- Pumping chamber of a Roots vacuum booster. Datum: port axis, midway between the ends.
- Two two-lobed rotors, 249.2 mm across and 380.9 mm long, turn on shafts 76.2 mm above and below the datum. They need 0.4 mm at the tips and 1.1 mm in total at the ends.
- Ports face each other, 416 mm apart: ASME B16.1 8 inch flat face, eight 3/4-10 UNC on 298.5 mm.
- An end plate closes each end, located by 10 mm pins 150 mm either side of the datum: one round, one a diamond pin whose collar, 12 mm across and 3 mm thick, sinks into the chamber's face. Four M10 screws sit at ±150, ±134 mm. Twenty more, 148 mm from the shaft axes and the line joining them, also hold a cover.
- The inlet takes a pressure switch and the outlet a thermostat, both R1/8.
- Inside: 0.001 mbar, clean gas up to 135 °C. Outside: 1 bar.
- One M16 eye bolt near the drive end lifts the 342 kg pump.
- 400 a year.

The chamber needs two accurate bores and two large ports in one gas-tight body. I sand cast it in iron round one core, which forms the passages between ports and bores. It is stress relieved, then bored, faced and drilled in one set-up, so bores and pin holes agree.

- **Bores:** 250 mm on 152.4 mm centres, 382 mm long, which gives the gaps asked for.
- **Windows:** 280 x 140 mm, about 384 cm² against 324 cm² in the 203 mm port, so they don't throttle it. Their edges stop 6 mm short of the shafts' levels. Each bore therefore wraps about 186°, and a pocket between opposite tips shuts off from the inlet before it opens to the outlet.
- **Port threads:** drilled 37 mm deep, right through the 30 mm flange. Bosses 44 mm deep keep them blind, so no gas leaks along the studs.
- **Walls:** 12 mm round the bores, crossed by four ribs that stiffen the oval against 1 bar from outside.
- **Lifting:** two tapped bosses, one near each end.

The part in CadQuery (millimetres):

```python
"""Housing."""

import math
import cadquery as cq

CENTRES = 152.4
HALF = CENTRES / 2
DRAFT = 1
CAST_FILLET = 5
EDGE_ROUND = 3
EDGE_BREAK = 0.3  # on cut edges that a hand meets
PITCH = {4: 0.7, 5: 0.8, 6: 1, 8: 1.25, 10: 1.5, 12: 1.75, 16: 2}
PIPE_1_8 = (9.728, 0.907, 8)
HOUSING_END = 191
BORE_R = 125
BARREL_R = 137
CUSP_Y = 118  # the cusps between the bores are cut back to here
FLANGE_R, FLANGE_T, EAR_Z = 165, 20, 149
FLANGE_PARTING_Y = 167
RIB_X, RIB_R, RIB_ROOT, RIB_TIP = 106, 163, 14, 10
BRACE_X, BRACE_Y, BRACE_SLOPE, BRACE_NOSE = 37, 178, 18, 14
NECK_WALL, NECK_BLEND, PORT_PLATE, COLLAR_Z = 11, 7, 30, 85
WINDOW_L, WINDOW_H, WINDOW_CORNER = 280, 140, 30
PORT_FACE, PORT_OD, PORT_BORE, PORT_CIRCLE, PORT_HOLES = 208, 343, 203, 298.5, 8
PORT_THREAD, PORT_PITCH, PORT_TAP, PORT_CHAMFER = 19.05, 2.54, 24, 1.5
STUD_BOSS_R, STUD_BOSS_DEPTH = 17, 44  # keeps the tapped holes blind
LIFT_X, LIFT_R, LIFT_TOP, LIFT_TAPER, LIFT_EDGE = 170, 18.5, 256, 2, 1
LIFT_THREAD, LIFT_TAP = 16, 29  # for eye bolts DIN 580 M16, 700 kg, collar 35
GAUGE_ANGLE, GAUGE_Y, GAUGE_SPOT = 138, -168, 14
TIE_THREAD, TIE_R, TIES_PER_END, TIE_Z = 10, 148, 8, 53
PAD_SCREW = (150, 134)
DOWEL_Y = 150
DOWEL_D = 10
DOWEL_DEPTH = 16
DIAMOND_RECESS = (13, 3.2)
OVAL_RING_R, OVAL_CORD = 129.8, 3.5
GROOVE = {2: (2.7, 1.55), 3: (4, 2.3), 3.5: (4.6, 2.7)}  # width and depth for each cord


def tan(angle):
    return math.tan(math.radians(angle))


def polar(radius, angle):
    return radius * math.cos(math.radians(angle)), radius * math.sin(math.radians(angle))


def circle_of(diameter, count, start):
    return [polar(diameter / 2, start + 360 * k / count) for k in range(count)]


def facing(point, way):
    """A place whose z axis points out of a face."""
    return cq.Location(cq.Plane(origin=point, normal=way))


TIES = [(y, s * (HALF + z)) for s in (1, -1) for y, z in circle_of(2 * TIE_R, 2 * TIES_PER_END, 90 / TIES_PER_END)[:TIES_PER_END]]
TIES += [(a * TIE_R, b * TIE_Z) for a in (1, -1) for b in (1, -1)]
PAD_SCREWS = [(a * PAD_SCREW[0], b * PAD_SCREW[1]) for a in (1, -1) for b in (1, -1)]
GAUGE_WAY = cq.Vector(polar(1, GAUGE_ANGLE)[0], 0, polar(1, GAUGE_ANGLE)[1])
GAUGE_TAPS = [facing(cq.Vector(0, y, 0) + GAUGE_WAY * (PORT_OD / 2 - 0.5), GAUGE_WAY) for y in (GAUGE_Y, -GAUGE_Y)]


def placed(tool, places):
    """Copies of a solid at every place."""
    return cq.Workplane(obj=cq.Compound.makeCompound([s.moved(place) for place in places for s in tool.solids().vals()]))


def rounded(body, radius, *before):
    """A body filleted along the edges that none of the bodies before it had."""
    old = [edge for b in before for edge in b.edges().vals()]
    new = cq.Compound.makeCompound(body.edges().vals()).cut(*old)
    return body.newObject(new.Edges()).fillet(radius)


def outline(*corners):
    """A sketch through corners (u, v) or (u, v, radius)."""
    points = [c[:2] for c in corners]
    if sum(a[0] * b[1] - a[1] * b[0] for a, b in zip(points, points[1:] + points[:1])) < 0:
        points.reverse()
    sketch = cq.Sketch().polygon(points + points[:1])
    for u, v, radius in (c for c in corners if len(c) == 3):
        sketch = sketch.vertices(cq.NearestToPointSelector((u, v, 0))).fillet(radius).reset()
    return sketch


def turned(*corners):
    """A solid about z from corners (r, z)."""
    return cq.Workplane("XZ").placeSketch(outline(*corners)).revolve(360, (0, 0, 0), (0, 1, 0))


def oval(section):
    """A section (x, r) carried round both shafts: two half turns and two straights."""
    parts = []
    for side in (1, -1):
        plane = cq.Plane(origin=(0, 0, side * HALF), xDir=(1, 0, 0), normal=(0, 0, side))
        parts.append(cq.Workplane(plane).placeSketch(section).revolve(180, (0, 0, 0), (1, 0, 0)))
        parts.append(cq.Workplane(plane).placeSketch(section).extrude(-CENTRES))
    solid = parts[0]
    for part in parts[1:]:
        solid = solid.union(part)
    return solid


def barrel(end):
    """The oval barrel round both bores, from -end to end."""
    line = cq.Wire.makePolygon([cq.Vector(-HALF, 0, 0), cq.Vector(0, 0, 0), cq.Vector(HALF, 0, 0)])
    face = cq.Face.makeFromWires(line.offset2D(BARREL_R)[0])
    face = face.rotate(cq.Vector(0, 0, 0), cq.Vector(0, 0, 1), 90).moved(cq.Location(cq.Plane.named("YZ")))
    left, right = (cq.Workplane(obj=cq.Solid.extrudeLinear(face, cq.Vector(x, 0, 0))) for x in (-end, end))
    return left.union(right)


def tapped(d, depth, pitch=None):
    """A blind tapped hole under z = 0, drilled three pitches deeper."""
    pitch = pitch or PITCH[d]
    core, floor = round(d - pitch, 1) / 2, depth + 3 * pitch
    return turned((0, 0), (d / 2, 0), (d / 2, -depth), (core, -depth), (core, -floor), (0, -floor - 0.6 * core))


def flange_outline(parting_y, draft):
    """The oval flange with its four ears, as a long prism."""
    ear = parting_y - EAR_Z * tan(draft)
    corner = EDGE_ROUND + 1
    ears = outline(
        (parting_y, 0), (ear, EAR_Z, corner), (-ear, EAR_Z, corner),
        (-parting_y, 0), (-ear, -EAR_Z, corner), (ear, -EAR_Z, corner),
    )
    return (
        cq.Workplane("YZ")
        .slot2D(CENTRES + 2 * FLANGE_R, 2 * FLANGE_R, 90)
        .extrude(2 * HOUSING_END)
        .union(cq.Workplane("YZ").placeSketch(ears).extrude(2 * HOUSING_END))
        .edges("|X")
        .filter(lambda e: abs(abs(e.Center().z) - EAR_Z) < 0.01 and abs(e.Center().y) < PAD_SCREW[0])
        .fillet(CAST_FILLET)
    )


def oval_groove(x, way):
    width, depth = GROOVE[OVAL_CORD]
    inner, outer = OVAL_RING_R - width / 2, OVAL_RING_R + width / 2
    return oval(outline((x, inner), (x + way * depth, inner), (x + way * depth, outer), (x, outer)))


def make_brace():
    """The inner ribs run over the barrel from neck to neck."""
    tangent_y, tangent_z = polar(RIB_R, 90 - BRACE_SLOPE)
    tangent_z += HALF
    nose = tangent_z - (BRACE_Y - tangent_y) * tan(BRACE_SLOPE)
    side = (
        cq.Workplane("YZ", origin=(-RIB_ROOT, 0, 0))
        .moveTo(tangent_y, tangent_z)
        .threePointArc((0, HALF + RIB_R), (-tangent_y, tangent_z))
        .lineTo(-BRACE_Y, nose)
        .lineTo(-BRACE_Y - CAST_FILLET, EAR_Z)
        .lineTo(BRACE_Y + CAST_FILLET, EAR_Z)
        .lineTo(BRACE_Y, nose)
        .close()
        .extrude(2 * RIB_ROOT)
        .edges("|X")
        .filter(lambda e: abs(e.Center().z - nose) < 0.01)
        .fillet(BRACE_NOSE)
    )
    top, root = HALF + RIB_R + 1, RIB_ROOT / 2 + 1
    section = outline((-root, EAR_Z), (root, EAR_Z), (RIB_TIP / 2, top), (-RIB_TIP / 2, top))
    return (
        side.intersect(cq.Workplane("XZ", origin=(0, PORT_FACE, 0)).placeSketch(section).extrude(2 * PORT_FACE))
        .edges()
        .filter(lambda e: e.positionAt(0.5).z > EAR_Z + 1)
        .fillet(EDGE_ROUND + 1)
    )


def make_flange():
    """An end flange; a collar joins it to each neck."""
    flange_in = HOUSING_END - FLANGE_T
    flange_top = flange_in + LIFT_TOP * tan(DRAFT)
    beyond, collar_in, collar_root = HOUSING_END + FLANGE_T, RIB_X + RIB_ROOT, flange_in + COLLAR_Z * tan(DRAFT)
    section = outline(
        (collar_in, -COLLAR_Z), (collar_in, COLLAR_Z), (collar_root, COLLAR_Z, CAST_FILLET + 1), (flange_top, LIFT_TOP),
        (beyond, LIFT_TOP), (beyond, -LIFT_TOP), (flange_top, -LIFT_TOP), (collar_root, -COLLAR_Z, CAST_FILLET + 1),
    )
    flange = (
        cq.Workplane("XZ", origin=(0, PORT_FACE, 0))
        .placeSketch(section)
        .extrude(2 * PORT_FACE)
        .intersect(flange_outline(FLANGE_PARTING_Y, DRAFT))
    )
    inner_faces = flange.faces().filter(
        lambda f: abs(f.normalAt().y) < 0.001 and collar_in + 1 < f.BoundingBox().xmax < flange_top
    )
    flange = (
        inner_faces.edges()
        .filter(lambda e: e.geomType() != "LINE" or abs(e.Center().y) > 1)
        .fillet(EDGE_ROUND)
    )
    # lifting boss
    low = HALF + BORE_R
    boss = turned(
        (0, low), (LIFT_R + (LIFT_TOP - low) * tan(LIFT_TAPER), low, CAST_FILLET), (LIFT_R, LIFT_TOP, LIFT_EDGE), (0, LIFT_TOP)
    ).translate((LIFT_X, 0, 0))
    return rounded(flange.union(boss), CAST_FILLET + 1, flange, boss)


def housing_body():
    """The outside of the housing, parted on the level of the ports."""
    core = barrel(HOUSING_END + 1)
    neck = cq.Workplane("XZ").cylinder(2 * PORT_FACE, PORT_OD / 2)
    body = rounded(core.union(neck), NECK_BLEND, core, neck)
    body = (
        body.edges("%CIRCLE")
        .filter(lambda e: abs(e.startPoint().y) > PORT_FACE - 0.01)
        .chamfer(PORT_CHAMFER)
    )
    # ribs and end flanges
    root, tip = RIB_ROOT / 2 + 1, RIB_TIP / 2
    rib = oval(outline((-root, BORE_R), (-tip, RIB_R, EDGE_ROUND + 1), (tip, RIB_R, EDGE_ROUND + 1), (root, BORE_R)))
    ribs = placed(rib, [cq.Location((x, 0, 0)) for x in (RIB_X, -RIB_X)])
    braces = placed(make_brace(), [cq.Location((x, 0, 0), (1, 0, 0), turn) for x in (BRACE_X, -BRACE_X) for turn in (0, 180)])
    flanges = placed(make_flange(), [cq.Location((0, 0, 0), (0, 0, 1), turn) for turn in (0, 180)])
    for addition in (ribs, braces, flanges):
        body = rounded(body.union(addition), CAST_FILLET - 1, body, addition)
    return body.intersect(cq.Workplane("XY").box(2 * HOUSING_END, 3 * PORT_FACE, 3 * LIFT_TOP))


def housing_plenums():
    """The cored rooms between the ports and the bores."""
    room_r, room_y = PORT_OD / 2 - NECK_WALL, PORT_FACE - PORT_PLATE
    boss = (  # runs out to the neck's wall
        cq.Workplane("XZ", origin=(PORT_OD / 2, -PORT_FACE, 0))
        .slot2D(PORT_OD - PORT_CIRCLE + 2 * STUD_BOSS_R, 2 * STUD_BOSS_R)
        .extrude(-STUD_BOSS_DEPTH)
        .faces(">Y")
        .edges()
        .fillet(EDGE_ROUND)
    )
    bosses = placed(boss, [cq.Location((0, 0, 0), (0, 1, 0), 360 * (k + 0.5) / PORT_HOLES) for k in range(PORT_HOLES)])
    room = (
        cq.Workplane("XY")
        .placeSketch(outline((0, -room_y), (room_r, -room_y, CAST_FILLET), (room_r, 0), (0, 0)))
        .revolve(360, (0, 0, 0), (0, 1, 0))
    )
    core = barrel(HOUSING_END)
    room = rounded(room.cut(core), CAST_FILLET, room, core)
    room = rounded(room.cut(bosses), EDGE_ROUND, room, bosses)
    window = (
        cq.Workplane("XZ", origin=(0, BARREL_R + NECK_WALL, 0))
        .rect(WINDOW_L, WINDOW_H)
        .extrude(2 * (BARREL_R + NECK_WALL))
        .edges("|Y")
        .fillet(WINDOW_CORNER)
    )
    return room.mirror("XZ", union=True).union(window)


def port_holes():
    return [facing((x, side * PORT_FACE, z), (0, side, 0)) for side in (-1, 1) for x, z in circle_of(PORT_CIRCLE, PORT_HOLES, 180 / PORT_HOLES)]


def make_housing():
    housing = housing_body().faces("<X or >X").edges().chamfer(EDGE_BREAK)
    housing = housing.cut(housing_plenums())
    # rotor bores
    bores = cq.Workplane("YZ", origin=(-HOUSING_END, 0, 0)).rect(2 * CUSP_Y, CENTRES).extrude(2 * HOUSING_END)
    for z in (HALF, -HALF):
        bores = bores.union(cq.Workplane("YZ", origin=(-HOUSING_END, 0, z)).circle(BORE_R).extrude(2 * HOUSING_END))
    housing = housing.cut(bores)
    # inlet and outlet
    port_r, port_depth = PORT_BORE / 2, PORT_PLATE + 1
    port = turned((0, 0), (port_r + EDGE_BREAK, 0), (port_r, -EDGE_BREAK), (port_r, -port_depth), (0, -port_depth))
    housing = housing.cut(placed(port, [facing((0, side * PORT_FACE, 0), (0, side, 0)) for side in (-1, 1)]))
    housing = housing.cut(placed(tapped(PORT_THREAD, PORT_TAP, PORT_PITCH), port_holes()))
    # end faces
    for end in (-1, 1):
        x = end * HOUSING_END
        housing = housing.cut(oval_groove(x, -end))
        through = [(y, z) for y, z in TIES + PAD_SCREWS if abs(z) > COLLAR_Z]
        blind = [facing((x, y, z), (end, 0, 0)) for y, z in TIES if abs(z) < COLLAR_Z]
        dowels = [(DOWEL_Y, 0), (-DOWEL_Y, 0)]
        housing = (
            housing
            .cut(cq.Workplane("YZ", origin=(x, 0, 0)).pushPoints(through).circle(TIE_THREAD / 2).extrude(-end * FLANGE_T))
            .cut(placed(tapped(TIE_THREAD, FLANGE_T), blind))
            .cut(cq.Workplane("YZ", origin=(x, 0, 0)).pushPoints(dowels).circle(DOWEL_D / 2).extrude(-end * DOWEL_DEPTH))
            .cut(cq.Workplane("YZ", origin=(x, end * DOWEL_Y, 0)).circle(DIAMOND_RECESS[0] / 2).extrude(-end * DIAMOND_RECESS[1]))
        )
    # two eye bolts lift the bare pump; with the motor on it hangs from the drive end's alone, 2 degrees out of level
    housing = housing.cut(placed(tapped(LIFT_THREAD, LIFT_TAP), [cq.Location((x, 0, LIFT_TOP)) for x in (LIFT_X, -LIFT_X)]))
    # Rp1/8 taps: at the inlet for the plant's pressure switch, at the outlet for its thermostat
    spot_r, pipe_r, pipe_depth = GAUGE_SPOT / 2, PIPE_1_8[0] / 2, NECK_WALL + 1
    gauge = turned((0, 2), (spot_r, 2), (spot_r, 0), (pipe_r, 0), (pipe_r, -pipe_depth), (0, -pipe_depth))
    return housing.cut(placed(gauge, GAUGE_TAPS))


result = make_housing()
```
